The outer shell of a robotic lawn mower floats on four upright coil springs, so that it can give when it hits something. Each spring needs a piece on top that carries the shell and lets it swivel.

Take the spring's top as the datum. The spring is 11 mm in bore and 16 mm outside. Above it, in the shell, sits a rubber socket for a 10 mm ball with its centre 12 mm up. The socket's mouth is 9 mm wide, and its lower face is 7 mm up.

Each piece carries a quarter of the 1.9 kg shell, about 5 N. In a hard bump the shell moves 8.5 mm and the spring leans with it. The shell is pulled off by hand for service; the piece should then stay in either the spring or the socket without falling apart. Dirt and rain get in. 40,000 a year.

Acetal slides well on rubber, ignores water and is tough enough for a snap fit. At 40,000 a year it is moulded.

Below the datum a 7 mm spigot presses into the spring. At 11.06 mm it is 0.06 mm over the bore, and its end tapers to 9.8 mm to find its way in. A 16.6 mm flange covers the whole top coil and passes the load on.

The neck is 7 mm thick, which leaves 1 mm all round in the socket's 9 mm mouth, so that the ball can tilt as the spring leans. The 10 mm ball sits 12 mm up.

A solid ball on a solid spigot would shrink unevenly. A stepped core, 5.4 mm wide in the spigot and 3.6 mm from there up into the ball, brings the walls down to 3.4 mm or less, the thickest being round the ball's middle. The mould's parting plane runs through the stud's axis, since the ball would be an undercut to a pull along it, and a slide draws the core out of the spigot's end.

The model, in build123d:

```python
"""Ball stud. z = 0 lies on the spring."""

import math
from build123d import *

LEAST_DRAFT = 0.7  # degrees, on ribs, bosses and bores
POST_SPRING = dict(wire=2.5, outer=16, coils=8, free=30.5)  # the shell's weight alone sets their length
POST_L, POST_SPIGOT_L = 30, 7
BALL_Z, BALL_D = 214, 10
DECK_Z = 172


def lean(height, angle=LEAST_DRAFT):
    """How far a drafted wall moves over its height."""
    return height * math.tan(math.radians(angle))


def profile(*points):
    """A closed half section, as (radius, height), to revolve about z."""
    return Face(Wire.make_polygon([(r, 0, z) for r, z in points]))


def peg(x, y, z0, z1, d, draft=LEAST_DRAFT):
    """A round boss or hole of diameter d at z0, which narrows toward z1 (widens, with a negative draft)."""
    plane, h = Plane((x, y, z0), z_dir=(0, 0, z1 - z0)), abs(z1 - z0)
    return Solid.make_cone(d / 2, d / 2 - lean(h, draft), h, plane) if draft else Solid.make_cylinder(d / 2, h, plane)


def stud_core():
    return [peg(0, 0, -POST_SPIGOT_L, 0, 5.4), peg(0, 0, 0, BALL_Z - DECK_Z - POST_L + 1.8, 3.6)]


bore, ball = POST_SPRING["outer"] - 2 * POST_SPRING["wire"], BALL_Z - DECK_Z - POST_L
flange = POST_SPRING["outer"] / 2 + 0.3
with BuildPart() as stud:
    revolve(profile((0, -POST_SPIGOT_L), (bore / 2 - 0.6, -POST_SPIGOT_L), (bore / 2 + 0.03, 1 - POST_SPIGOT_L), (bore / 2 + 0.03, 0), (flange, 0), (flange, 2.2), (4.2, 2.6), (3.5, 4), (3.5, ball), (0, ball)))
    with Locations((0, 0, ball)):
        Sphere(BALL_D / 2)
    add(stud_core(), mode=Mode.SUBTRACT)

result = stud.part
```
